Needed: the visible outer shell of a toy robot's right arm, with a stepped round shoulder, a bent elbow and a claw hand. Measure from the shoulder's axis on the seam with the inner shell; "out" is away from the body.

At the seam the inner shell is a 39 mm disc, an upper arm 23 mm wide that ends 47 mm below the axis, and a forearm 16 mm wide and 27 mm long. The forearm starts 43 mm below the axis and bends 20° forward. Three bands, 24.8 mm wide and 6 mm high, go round the upper arm with their middles 24, 32 and 40 mm below the axis. A cuff, 17.8 mm wide and 5 mm long, goes round the forearm with its middle 21 mm along. Two pegs, 2.0 mm at the tip, 2.2 mm at the root and 3 mm long, stand out from the inner shell: one 32 mm below the axis, one 13.5 mm along the forearm.

On the axis a washer of 7 mm and a screw head reach 5.4 mm out. The arm may stand 23 mm out from the seam. It slips at the shoulder above 26 N·mm, so falls are its hardest load. Volume: 100,000 a year.

Falls and looks decide this shell. ABS is tough, takes colour and can be cemented along the seam. With 1.6 mm walls and every surface drafted outward, a straight-opening mould makes it.

The shoulder rises in rings of 19.5, 18, 16 and 14 mm radius to 12 mm out, which leaves ample room over the screw head. The wall is 1.4 to 1.5 mm in the grooves between the rings, and 1.6 mm in the flat top, where the upper arm rises from it. With its inside 11.0 mm out, this top would be only 0.96 mm thick. In bending that has about a third of the strength of 1.6 mm, too little for a shell that must take falls. So the inside lies 10.4 mm out, which still clears the screw head by 5 mm. The upper arm stands 14.8 mm out and its three bands 15.7 mm, well inside the 23 mm allowed. Bands and cuff stand 0.9 mm proud.

The hand is a ring of 23 mm outside diameter, centred 36 mm along from the elbow and 11 mm deep, with a 9 mm gap at its end. Its wall is 3.4 mm, twice the shell's, because the two fingers stand free. Their outer edges are rounded by 0.8 mm. Whether they survive a fall must be tested.

Two posts, 4.4 mm across at the seam, take the pegs in 2.3 mm holes with lead-ins. The forearm's hole is 10.4 mm deep. The same depth in the upper post would leave it solid for 5.3 mm behind the middle band, where a sink mark would show. That hole is therefore 13.2 mm deep, which leaves only the band's own 2.5 mm.

The part in build123d (millimetres):

```python
"""Right arm outer, drawn as the left one and mirrored at the end.

The origin is on the shoulder's axis, 46.5 mm inside the seam. In the result x points backward, y up and -z out.
"""

from functools import cache
from math import cos, radians, sin, tan
from build123d import *

DRAFT, RIB_DRAFT = 1.0, 0.6
WALL = 1.6
GLUE = 0.05  # gap for cement
PEG_D = 2.2
PEG_POST_D = 4.4


def polar(r, angle, about=(0, 0)):
    return about[0] + r * cos(radians(angle)), about[1] + r * sin(radians(angle))


ARM_SEAM, ARM_IN = 46.5, 41
DOME = [(19.5, ARM_SEAM), (18, 51), (16, 55), (14, 58.5)]  # radius and height of the shoulder's rings
UPPER_ARM_W, UPPER_ARM_L, UPPER_ARM_Z = 23, 47, (42.5, 61.3)
BAND_YS, BAND_H, BAND_OUT = (-24, -32, -40), 6, 0.9
ELBOW_Y, ELBOW_BEND = -43, 20
FOREARM_W, FOREARM_L, FOREARM_Z, CUFF_H = 16, 27, (45, 58.5), 5
CLAW_AT, CLAW_R, CLAW_T, CLAW_GAP, CLAW_Z = 36, 11.5, 3.4, 9, 57.5


def outline(points, radius=0):
    """A polygon; a third number at a corner is its own radius."""
    with BuildSketch() as sketch:
        Polygon(*[p[:2] for p in points], align=None)
        for p in points:
            if r := p[2] if len(p) > 2 else radius:
                fillet(sketch.vertices().sort_by_distance((*p[:2], 0))[0], r)
    return sketch.sketch


def pad(xs, ys, radius=0):
    """A rectangle between two x and two y."""
    return outline([(min(xs), min(ys)), (max(xs), min(ys)), (max(xs), max(ys)), (min(xs), max(ys))], radius)


def about(middle, size):
    return middle - size / 2, middle + size / 2


def inset(shape, by):
    with BuildSketch() as sketch:
        add(shape)
        if by:
            offset(amount=-by, kind=Kind.INTERSECTION)
    return sketch.sketch


def block(shape, z0, z1, draft=DRAFT, edge=0):
    """A sketch at z0 drawn to z1, up or down, with draft and a rounded far edge."""
    with BuildPart() as part:
        with BuildSketch(Plane.XY.offset(z0)):
            add(shape)
        extrude(amount=abs(z1 - z0), taper=draft)
        if (part.part.center().Z > z0) != (z1 > z0):
            mirror(about=Plane.XY.offset(z0), mode=Mode.REPLACE)
        if edge > 0:
            fillet(part.faces().sort_by(Axis.Z)[-1 if z1 > z0 else 0].edges(), edge)
    return part.part


def post(at, z0, z1, d, draft=RIB_DRAFT):
    """A round boss or core pin from its root at z0 to its tip at z1, where it is d across."""
    plane, high = Plane((*at, z0), x_dir=(1, 0, 0), z_dir=(0, 0, z1 - z0)), abs(z1 - z0)
    return Solid.make_cone(d / 2 + high * tan(radians(draft)), d / 2, high, plane) if draft else Solid.make_cylinder(d / 2, high, plane)


def pin_hole(at, mouth, floor, d):
    """What a tapered core pin forms: a hole that is d across at its mouth."""
    return post(at, mouth, floor, d - 2 * abs(floor - mouth) * tan(radians(RIB_DRAFT)))


def lead_in(at, z, way, d, size=0.3):
    """The chamfer at the mouth of a hole that runs from z along way."""
    return post(at, z - way * 0.1, z + way * size, d - 0.02, 45)


def turned(points, axis=Axis.Z):
    """A profile turned about an axis: (r, z) about z, (r, y) about y, or (x, r) about x."""
    with BuildPart() as part:
        with BuildSketch(Plane.XZ if axis == Axis.Z else Plane.XY):
            add(outline(points))
        revolve(axis=axis)
    return part.part


ELBOW = Pos(0, ELBOW_Y) * Rot(0, 0, -ELBOW_BEND)
ARM_PEGS = [(0, BAND_YS[1]), polar(FOREARM_L / 2, -90 - ELBOW_BEND, (0, ELBOW_Y))]


def shoulder_dome(side, wall=0):
    rim = DOME[0][0] - wall
    if not side:
        return turned([(0, ARM_SEAM), (0, ARM_IN + wall), (rim - 0.2, ARM_IN + wall, 0 if wall else 1), (rim, ARM_SEAM)])
    if wall:
        ceiling = DOME[-1][1] - wall  # the flat top is a full wall thick, since the upper arm rises from it
        return turned([(0, ARM_SEAM), (rim - 0.6, ARM_SEAM), *[(r - wall - 0.3, min(z - wall * 0.6, ceiling)) for r, z in DOME[1:]], (0, ceiling)])
    rings = [p for (r0, z0), (r1, z1) in zip(DOME, DOME[1:]) for p in ((r1 + 0.8, z0 + 0.7), (r1, z1, 0.8))]
    return turned([(0, ARM_SEAM), (rim, ARM_SEAM), (rim, ARM_SEAM + 0.4), *rings, (0, DOME[-1][1])])


@cache
def arm_body(side, wall=0):
    """Shoulder, upper arm and forearm, or what lies a wall's thickness inside them."""
    half, less = UPPER_ARM_W / 2, -wall if side else wall
    upper = outline([(-half, half, half - 0.1), (-half, -UPPER_ARM_L, 4), (half, -UPPER_ARM_L, 4), (half, half, half - 0.1)])
    parts = [shoulder_dome(side, wall), block(inset(upper, wall), ARM_SEAM, UPPER_ARM_Z[side] + less, DRAFT, 0 if wall else 1.5)]
    if side or not wall:
        forearm = inset(pad(about(0, FOREARM_W), (-FOREARM_L, 3), 3), wall)
        parts.append(ELBOW * block(forearm, ARM_SEAM, FOREARM_Z[side] + less, DRAFT, 0 if wall else 0.6 + side))
    return parts


def arm_half(side):
    way = 1 if side else -1
    with BuildPart() as half:
        add(arm_body(side))
        for y in BAND_YS:
            add(block(pad(about(0, UPPER_ARM_W + 2 * BAND_OUT), about(y, BAND_H), 1.5), ARM_SEAM, UPPER_ARM_Z[side] + way * BAND_OUT, DRAFT, 1))
        add(ELBOW * block(pad(about(0, FOREARM_W + 2 * BAND_OUT), about(CUFF_H + 1 - FOREARM_L, CUFF_H), 1.5), ARM_SEAM, FOREARM_Z[side] + way * BAND_OUT, DRAFT, 1))
        if side:
            add(ELBOW * claw())
        add(arm_body(side, WALL), mode=Mode.SUBTRACT)
    return half.part


def claw():
    at = (0, -CLAW_AT)
    with BuildPart() as hand:
        add(post(at, ARM_SEAM, CLAW_Z, 2 * CLAW_R, DRAFT))
        add(post(at, CLAW_Z, ARM_SEAM, 2 * (CLAW_R - CLAW_T), DRAFT), mode=Mode.SUBTRACT)
        add(block(pad(about(0, CLAW_GAP), (-CLAW_AT - 2 * CLAW_R, -CLAW_AT)), CLAW_Z, ARM_SEAM), mode=Mode.SUBTRACT)
        fillet(hand.faces().sort_by(Axis.Z)[-1].edges(), 0.8)
    return hand.part


def make_left_arm_outer():
    with BuildPart() as outer:
        add(arm_half(1))
        add([post(at, zs[1] - 1, ARM_SEAM, PEG_POST_D) for at, zs in zip(ARM_PEGS, (UPPER_ARM_Z, FOREARM_Z))])
        for at, zs in zip(ARM_PEGS, (UPPER_ARM_Z, FOREARM_Z)):  # each hole ends a wall below its limb's face, against sink marks
            add([pin_hole(at, ARM_SEAM, zs[1] - WALL, PEG_D + 2 * GLUE), lead_in(at, ARM_SEAM, 1, PEG_D + 2 * GLUE)], mode=Mode.SUBTRACT)
    return outer.part


part = make_left_arm_outer()
plane = Plane.XY

with BuildPart() as other:
    add(mirror(part, about=plane, mode=Mode.PRIVATE))

result = other.part
```
